Each of these parts lies across two silicone damping balls and carries half of a drone's camera mount, with up to 14 N pressing down at its middle; 600 a year are needed. The datum is the midpoint between the balls, whose necks suit 8 mm holes and stand 85 mm to either side. A metal block under the middle has two M3 threads, 8 mm to either side along the line of the balls and 2 mm outboard of it, and a step 9 mm outboard; the part also slides through slots 3.6 mm high in two leg plates, 15 mm either side of the middle, and works in dry air.

This is a beam on two soft ends, loaded in the middle. Phenolic laminate, routed, gives a smooth flat bar with no part tooling.

It is 16 mm wide, which leaves 4 mm round each damper's hole and 1 mm to the block's step. At 3 mm it passes the 3.6 mm slots.

Thickness is a matter of stiffness. Each end carries 7 N, 77 mm beyond the nearer screw. With a modulus of about 8 GPa it bends 7 × 77³ / (3 × 8,000 × 36) = 3.7 mm; 2 mm sheet would bend over 12 mm. Stress at the screw holes is 7 × 77 / 19.2 = 28 MPa, which is modest for this laminate.

The ends are round about the dampers' centres, so they slide through the slots without catching. The two 3.2 mm screw holes sit 2 mm off the centre line to meet the block.

The part in build123d (millimetres):

```python
"""Damper rail."""

from build123d import *

M3_CLEAR = 3.2
DAMPER_X = 51
DAMPER_Y = 85
DAMPER_NECK = 8
RAIL_W = 16
RAIL_T = 3
RAIL_BOLT = (53, 8)

with BuildPart() as rail:
    with BuildSketch():
        SlotCenterToCenter(2 * DAMPER_Y, RAIL_W, rotation=90)
        with GridLocations(1, 2 * DAMPER_Y, 1, 2):
            Circle(DAMPER_NECK / 2, mode=Mode.SUBTRACT)
        with Locations(*[(RAIL_BOLT[0] - DAMPER_X, s * RAIL_BOLT[1]) for s in (-1, 1)]):
            Circle(M3_CLEAR / 2, mode=Mode.SUBTRACT)
    extrude(amount=RAIL_T)

result = rail.part
```
